Hinge end for a drone's folding arm. Datum: the pivot; x along the open arm in the fold plane, z along the pivot.

- Fork: inner faces at z ±27, 10 mm bolt, a 1 mm washer each side.
- Arm: carbon tube 42/38 mm. Its axis leaves x 42, z 0 and rises 12° toward +z. Measured along it from there, the tube starts at 9 mm, has 4.2 mm cross holes at 52, turned 16° about the axis from +z toward +y, and carries a collar from 72.5.
- Open stop: the fork's flat face through (−9.9, −30.7) and (−5.8, −36.3).
- Latch: an 8 mm pin, 17 mm long, at (60, −37.5), with an M4 rod through its middle. The lever's cheeks leave z ±9.5, and its web must land on this part at y −45.
- A 15 mm harness passes the bolt into the tube.

Rotor thrust is 247 N, 607 mm along the tube; the latch pushes 1.4 kN. Outdoors, 20,000 yearly.

Socket, ears, latch lugs and stop point in different directions, and 20,000 a year pays for a die with a slide. So this is one A380 die casting, machined only where it mates.

The thrust puts 247 × 0.648 = 160 N m on the hinge. Two ears, 6.5 mm thick and 45 mm apart between centres, take 3.5 kN each, or 54 MPa on the 10 mm bolt. They are milled to 51.8 mm across, which leaves 0.2 mm of play with the washers in.

The tube is bonded into a milled 42.2 mm bore, 63 mm deep, which is 1.5 diameters. Two M4 screws through the cross holes back up the bond. Behind the socket a cored opening of about 37 mm lets the harness in.

Each ear ends in a flat heel that meets the fork's face. Two lugs, which their draft thins from 5 mm to 4.2 mm at the latch pin, hold it at 21 MPa. Their ends have a 7.5 mm radius, which puts them at y −45 for the lever's web.

The part in build123d (millimetres):

```python
"""Rear right root. Origin: on the tube's axis at the brief's x 42, z 0; x runs along the tube, 12° off the brief's x."""

import math
from collections import namedtuple
from build123d import *

Bore = namedtuple("Bore", "at along d depth kind thread", defaults=("drill", None))
PITCH = {3: 0.5, 4: 0.7, 5: 0.8, 8: 1.25}  # ISO 261 coarse
DRAFT = 1.5
CUT, COMMON = Mode.SUBTRACT, Mode.INTERSECT
BOTH = (1, -1)


def sin(degrees):
    return math.sin(math.radians(degrees))


def cos(degrees):
    return math.cos(math.radians(degrees))


def tan(degrees):
    return math.tan(math.radians(degrees))


def turned(point, degrees):
    x, y = point
    return x * cos(degrees) - y * sin(degrees), x * sin(degrees) + y * cos(degrees)


def oblong(x0, x1, y0, y1, radius=0):
    return [(x0, y0, radius), (x1, y0, radius), (x1, y1, radius), (x0, y1, radius)]


def near_and_far(corners):
    return corners + [(c[0], -c[1], *c[2:]) for c in reversed(corners)]


PIVOT_D = 10
SWEEP = 36
RISE = {"rear": 12, "front": -14}  # of the arm, out of the frame's plane
ROLL = {"rear": 16, "front": -2}  # of the motor about the arm, toward the side that the arm folds to
FORK_FACE = -26
KNUCKLE_R = 15
EAR_IN = 19.4
EAR_OUT = 25.9
EAR_STOCK = 0.6
EAR_MILLED = 22
HEEL = [turned((FORK_FACE, y), SWEEP) for y in (-19, -26)]  # the flight stop, flat on the fork's face
SOCKET_X, SOCKET_D, SOCKET_L, SOCKET_FLOOR, GLUE_GAP, ROOT_SCREW = 42, 50, 72, 9, 0.1, 52
TUBE_D = 42
LEVER_AT, LEVER_L, LINK_L, PAST_CENTRE = (28, -36), 76, 44, 2
PIN_D, LUG_R, LUG_IN, LUG_OUT = 8, 7.5, 3.8, 8.8
LUG_AT = (LEVER_AT[0] + LEVER_L - LINK_L * cos(PAST_CENTRE), LEVER_AT[1] - LINK_L * sin(PAST_CENTRE))


def outline(corners, inset=0.0):
    """A face in XY through corners (x, y, radius), with its sides moved inward by inset."""
    points = [Vector(c[0], c[1]) for c in corners]
    hand = math.copysign(1, sum(a.cross(b).Z for a, b in zip(points, points[1:] + points[:1])))
    rounds = []
    for k, corner in enumerate(corners):
        come, go = (points[k] - points[k - 1]).normalized(), (points[(k + 1) % len(points)] - points[k]).normalized()
        tip = points[k] + Vector(0, 0, hand).cross(come + go) * (inset / (1 + come.dot(go)))
        radius = corner[2] if len(corner) > 2 else 0
        radius = radius and max(radius - inset * math.copysign(1, come.cross(go).Z * hand), 0.3)
        reach = radius * tan(come.get_angle(go) / 2)
        rounds.append((tip - come * reach, come, tip + go * reach))
    edges = []
    for (start, come, end), following in zip(rounds, rounds[1:] + rounds[:1]):
        if (end - start).length > 1e-6:
            edges.append(Edge.make_tangent_arc(start, come, end))
        if (following[0] - end).length > 1e-6:
            edges.append(Edge.make_line(end, following[0]))
    return Face(Wire(edges))


def round_end(a, centre, radius, b):
    """Corners of a lug that runs from a, anticlockwise round a circle, to b."""
    def touch(point, hand):
        dx, dy = point[0] - centre[0], point[1] - centre[1]
        return math.degrees(math.atan2(dy, dx) + hand * math.acos(radius / math.hypot(dx, dy)))
    first = touch(a, 1)
    half = (touch(b, -1) - first) % 360 / 2
    x, y = turned((radius / cos(half), 0), first + half)
    return [a, (centre[0] + x, centre[1] + y, radius), b]


def prism(corners, z0, z1, on=Plane.XY, mode=Mode.ADD, inset=0.0):
    extrude(on.offset(z0) * outline(corners, inset), z1 - z0, dir=on.z_dir, mode=mode)


def tiers(corners, levels, on=Plane.XY, mode=Mode.ADD):
    """One outline lofted through levels (height, inset)."""
    loft([on.offset(z) * outline(corners, inset) for z, inset in levels], ruled=True, mode=mode)


def pad(corners, z0, z1, on=Plane.XY, mode=Mode.ADD, draft=DRAFT, inset=0.0):
    """A drafted pad or pocket: full size at z0, narrower at z1."""
    tiers(corners, [(z0, inset), (z1, inset + abs(z1 - z0) * tan(draft))], on, mode)


def spin(profile, at=((0, 0),), on=Plane.XY, mode=Mode.ADD):
    """A profile (radius, height, fillet) revolved at each of the places."""
    solid = Solid.revolve(Plane.XZ * outline(profile), 360, Axis.Z)
    add([on.location * Pos(x, y) * solid for x, y in at], mode=mode)


def machine(holes):
    """Drilled, reamed and tapped holes, each with the drill's point."""
    for hole in holes:
        r = (hole.d - PITCH[hole.d] if hole.kind == "tap" else hole.d) / 2
        side = [(hole.d / 2, hole.thread), (r, hole.thread), (r, hole.depth)] if hole.thread else [(hole.d / 2, hole.depth)]
        spin([(0, -0.5), (hole.d / 2, -0.5), *side, (0, hole.depth + r / tan(59))], on=Plane(hole.at, z_dir=hole.along), mode=CUT)


def hinge_plane(rise):
    """The plane in which the arm folds, with the pivot as its origin, as seen from the arm's own axis."""
    return Plane(Rot(0, rise, 0) * Pos(-SOCKET_X, 0, 0))


def root_angles(corner):
    """Rise and roll in the root's own sizes: the front right and rear left hinges lie upside down."""
    end = corner.split()[0]
    upright = 1 if corner in ("rear right", "front left") else -1
    return RISE[end] * upright, -ROLL[end] * upright, upright


def root_holes(corner):
    rise, roll, _ = root_angles(corner)
    hinge = hinge_plane(rise)
    place = lambda *point: tuple(hinge.from_local_coords(point))
    outward = [Vector(0, -s * sin(roll), s * cos(roll)) for s in BOTH]
    return [Bore(place(0, 0, EAR_OUT), tuple(-hinge.z_dir), PIVOT_D, 2 * EAR_OUT + 2, "ream"),
            Bore(place(*LUG_AT, LUG_OUT), tuple(-hinge.z_dir), PIN_D, 2 * LUG_OUT + 2, "ream"),
            *(Bore(tuple(Vector(ROOT_SCREW, 0, 0) + way * SOCKET_D / 2), tuple(-way), 4, 7, "tap") for way in outward)]


def root_core():
    """The socket and the cable way behind it, as cast."""
    with BuildPart() as core:
        spin([(0, -9), (18.2, -9), (18.9, SOCKET_FLOOR + 0.4), (20, SOCKET_FLOOR + 0.4), (20.85, SOCKET_L), (0, SOCKET_L)], on=Plane.YZ)
    return core.part


machined = True
corner = "rear right"
machined = machined

hinge = hinge_plane(root_angles(corner)[0])
side = Plane(hinge.origin, x_dir=hinge.x_dir, z_dir=(0, -1, 0))
clevis = near_and_far([(SOCKET_X + 3, EAR_OUT + EAR_STOCK, 2), (-20, EAR_OUT + EAR_STOCK), (-20, EAR_IN), (SOCKET_X - 3, EAR_IN, 3)])
plan = [(SOCKET_X + 5, -25), (SOCKET_X + 5, 25), *round_end((SOCKET_X - 3, 25), (0, 0), KNUCKLE_R, HEEL[0]), HEEL[1], (6, -33, 10)]
with BuildPart() as ears:
    for s in BOTH:
        pad(clevis, 0, s * 38, side, draft=0.7)
    prism(plan, -30, 30, hinge, COMMON)
with BuildPart() as lugs:
    for s in BOTH:
        pad(oblong(30, 90, s * LUG_IN, s * LUG_OUT), 15, 47, side, draft=1)
    prism(round_end((44, -15), LUG_AT, LUG_R, (80, -15)), -10, 10, hinge, COMMON)
with BuildPart() as root:
    spin([(0, -10), (SOCKET_D / 2 - 1, -10), (SOCKET_D / 2, 16), (SOCKET_D / 2, SOCKET_L - 8), (SOCKET_D / 2 - 1.5, SOCKET_L), (0, SOCKET_L)], on=Plane.YZ)
    prism(oblong(0, SOCKET_X, -30, 30), -40, 40, hinge, CUT)
    add([ears.part, lugs.part])
    add(root_core(), mode=CUT)
    if machined:
        r = TUBE_D / 2 + GLUE_GAP
        spin([(0, SOCKET_FLOOR), (r, SOCKET_FLOOR), (r, SOCKET_L - 0.6), (r + 0.6, SOCKET_L), (0, SOCKET_L)], on=Plane.YZ, mode=CUT)
        for s in BOTH:  # thrust faces
            prism(oblong(-30, EAR_MILLED, -45, 45), s * EAR_OUT, s * (EAR_OUT + 2), hinge, CUT)
        machine(root_holes(corner))

result = root.part
```
